Twenty of these in each panel board, 20,000 a year, feed the branch breakers. Each supplies one pole on the left and one on the right, up to 32 A a side at 230 V, indoors.

- Seat: the flat top of a copper riser, 10 mm wide, with an M4 bolt on the board's centre line. A peg 2 in diameter and 1 high stands 5.5 to one side of the bolt.
- Breakers: their cases begin 23 mm from the bolt's axis on both sides. Their terminals take comb pins 5 wide, 1.5 thick and 13.5 long, with the pin's mid-plane 9.75 in front of the riser's seat.
- Neighbours: the same fingers at 18 mm pitch, with opposite poles. Keep at least 6 mm of air between them.

Both ends have to be 1.5 mm thick to suit the terminals, so the whole finger is stamped from 1.5 mm copper and the tips need no thinning. At 20,000 a year a progressive die pays.

The body is 10 wide. That gives 32 / 15 = 2.1 A/mm² and leaves 8 mm of air at 18 pitch. Only the tips narrow to 5, where the density is 4.3 A/mm² over a short length inside the terminal.

The tips start 22.5 from the bolt, so the wide part stops 0.5 short of the breakers' cases. They are 13.5 long, 72 over both, and their ends are fully rounded to find the terminals.

Two 45 degree ramps lift the wings by 9 mm from the seat, which puts the tips' mid-plane at 9 + 0.75 = 9.75. The seat stays flat for about 8 mm each side of the bolt, room for a 9 mm washer and the peg. A close 4.1 mm bolt hole places the finger, and a 2.1 mm hole over the peg keeps it square.

The model, in CadQuery:

```python
"""Finger. Feeds one pole on each rail."""

from math import radians, tan
import cadquery as cq

MCB_HEIGHT = 90
MCB_PLAY = 0.5
RAIL_X = 68
FINGER_WIDTH, FINGER_THICK = 10, 1.5
FINGER_SEAT, FINGER_DIP, FINGER_RAMP, FINGER_BEND, FINGER_CORNER = 19, 9, 45, 1.5, 0.8
TIP_WIDTH, TIP_LENGTH = 5, 13.5  # comb pin for the terminal of a modular breaker
TIP_ROOT_X = RAIL_X - MCB_HEIGHT / 2 - MCB_PLAY
FINGER_SPAN = 2 * (TIP_ROOT_X + TIP_LENGTH)
BUS_BOLT_HOLE = 4.1
PEG_HOLE = 2.1
TOP_PEG = 5.5


def run(rise, angle):
    """Level length of a ramp."""
    return rise / tan(radians(angle))


def at_bend(edge):
    """True for the edges of the bends, false for those of the strip's ends."""
    return abs(edge.Center().x) < FINGER_SPAN / 2


def inside_bend(edge):
    """True for the edges on the hollow side of the bends."""
    return at_bend(edge) and FINGER_THICK / 2 < edge.Center().z < FINGER_DIP + FINGER_THICK / 2


right = [(FINGER_SEAT / 2, 0), (FINGER_SEAT / 2 + run(FINGER_DIP, FINGER_RAMP), FINGER_DIP), (FINGER_SPAN, FINGER_DIP)]
shift = FINGER_THICK * tan(radians(FINGER_RAMP / 2))
top = [(x - shift, h + FINGER_THICK) for x, h in right]

strip = (
    cq.Workplane("XZ")
    .polyline([(-x, h) for x, h in reversed(right)] + right + list(reversed(top)) + [(-x, h) for x, h in top])
    .close()
    .extrude(FINGER_WIDTH, both=True)
    .edges("|Y").filter(inside_bend).fillet(FINGER_BEND)
    .edges("|Y and (<Z or >Z)").filter(at_bend).fillet(FINGER_BEND + FINGER_THICK)
)

root = TIP_ROOT_X + FINGER_CORNER
outline = (
    cq.Workplane("XY")
    .rect(2 * TIP_ROOT_X, FINGER_WIDTH)
    .extrude(2 * FINGER_DIP)
    .union(cq.Workplane("XY").slot2D(FINGER_SPAN, TIP_WIDTH).extrude(2 * FINGER_DIP))
    .edges("|Z")
    .edges(cq.selectors.BoxSelector((-root, -FINGER_WIDTH, -1), (root, FINGER_WIDTH, 2 * FINGER_DIP + 1)))
    .fillet(FINGER_CORNER)
    .faces(">Z").workplane(origin=(0, 0, 0))
    .hole(BUS_BOLT_HOLE)
    .pushPoints([(TOP_PEG, 0)])
    .hole(PEG_HOLE)
)

result = strip.intersect(outline)
```
